Between the motor and the output wheel of a robot vacuum's side brush runs one intermediate gear; this is it. It turns on a fixed steel pin of 2 mm, between shoulders at z 19.2 and z 27.0.

- Motor pinion: brass, 10 teeth, module 0.5, profile shift +0.4, 16.5 mm from the pin, z 22.8 to 26.8.
- Output wheel: acetal, 46 teeth, module 0.5, shift -0.4, 14 mm from the pin, z 19.4 to 23.3.

The motor runs at about 5,160 rpm and the brush has to turn at 200. Brush torque is 0.025 N m in normal work and 0.12 N m at a jam. The gear room is closed and greased with silicone. Quantity: 100,000 a year.

The centre distances settle the teeth. 16.5 mm to a 10-tooth pinion of module 0.5 leaves 56 teeth, and 14 mm to a 46-tooth wheel leaves 10. Together they reduce 5.6 × 4.6 = 25.8 to 1, as asked.

I mould both gears in one piece of nylon, which runs well against the acetal wheel and the brass pinion. The small gear has a shift of +0.4, which thickens its tooth roots and leaves 1 mm of wall round the 2.1 mm bore. At a jam its teeth carry 0.12 / 0.0115 = 10.4 N. Over 3.9 mm of width, with a form factor of 0.25, that is about 21 MPa.

The large gear is 3.2 mm wide and starts at z 23.6, 0.3 mm above the output wheel. A recess in its free face leaves a web of 1.8 mm, so that it cools evenly and stays round. End play between the shoulders is 0.4 mm.

The part in CadQuery (millimetres):

```python
"""Side idler."""

import math
import cadquery as cq


def polar(r, angle, centre=(0, 0)):
    return (centre[0] + r * math.cos(math.radians(angle)), centre[1] + r * math.sin(math.radians(angle)))


def slope(angle):
    return math.tan(math.radians(angle))


SIDE_STAGES = [(0.5, 10, 56, 0.4), (0.5, 10, 46, 0.4)]


def teeth(stage, pinion, z0, z1):
    """Involute teeth of 20 degrees. A pinion has a tooth on +x, a wheel a gap on -x."""
    module, count, shift = (stage[0], stage[1], stage[3]) if pinion else (stage[0], stage[2], -stage[3])
    pitch = module * count / 2
    base, tip, root = pitch * math.cos(math.radians(20)), pitch + module * (0.9 + shift), pitch - module * (1.25 - shift)
    involute = lambda angle: math.tan(angle) - angle
    half = lambda r: math.degrees((math.pi / 2 + 2 * shift * slope(20) - 0.08) / count + involute(math.radians(20)) - involute(math.acos(min(base / r, 1))))
    radii, step = (max(base, root), 0.6 * max(base, root) + 0.4 * tip, tip), 360 / count
    start = 0 if pinion else 180 + step / 2
    outline = cq.Workplane("XY", origin=(0, 0, z0)).moveTo(*polar(radii[0], start - half(radii[0])))
    for k in range(count):
        middle = start + k * step
        up, down = ([polar(r, middle + way * half(r)) for r in radii] for way in (-1, 1))
        outline = outline.threePointArc(up[1], up[2]).lineTo(*down[2]).threePointArc(down[1], down[0])
        if root < base:
            outline = outline.lineTo(*polar(root, middle + half(base))).lineTo(*polar(root, middle + step - half(base)))
        if k < count - 1:
            outline = outline.lineTo(*polar(radii[0], middle + step - half(radii[0])))
    return outline.close().extrude(z1 - z0)


def spun(profile):
    """Revolves a profile of (r, z) about the Z axis."""
    return cq.Workplane("XZ").polyline(profile).close().revolve(360, (0, 0, 0), (0, 1, 0))


def bore(d, mouth, floor, lead=0.3):
    """Plain hole with a lead-in."""
    way = math.copysign(1, floor - mouth)
    return spun([(0, mouth), (d / 2 + lead, mouth), (d / 2, mouth + way * lead), (d / 2, floor), (0, floor)])


PIN_D = 2


def recess(outer, inner, mouth, floor):
    """Cores a gear between its hub and its rim."""
    return spun([(inner, mouth), (outer, mouth), (outer - 0.3, floor), (inner + 0.3, floor)])


def root_r(stage):
    return stage[0] * (stage[2] / 2 - 1.25 - stage[3])


SIDE_MESH = (19.4, 23.6, 26.8)
wheel_stage = SIDE_STAGES[0]
wheel_z = SIDE_MESH[1:]
pinion_stage = SIDE_STAGES[1]
pinion_z = SIDE_MESH[:2]

# in all gear cases, pins, journals and teeth run in silicone grease
low, high = pinion_z[0], wheel_z[1]
result = (
    teeth(wheel_stage, False, *wheel_z)
    .union(teeth(pinion_stage, True, *pinion_z))
    .cut(recess(root_r(wheel_stage) - 1.5, 2.6, high, wheel_z[0] + 1.8))
    .cut(bore(PIN_D + 0.1, low, high, 0.2))
)
```
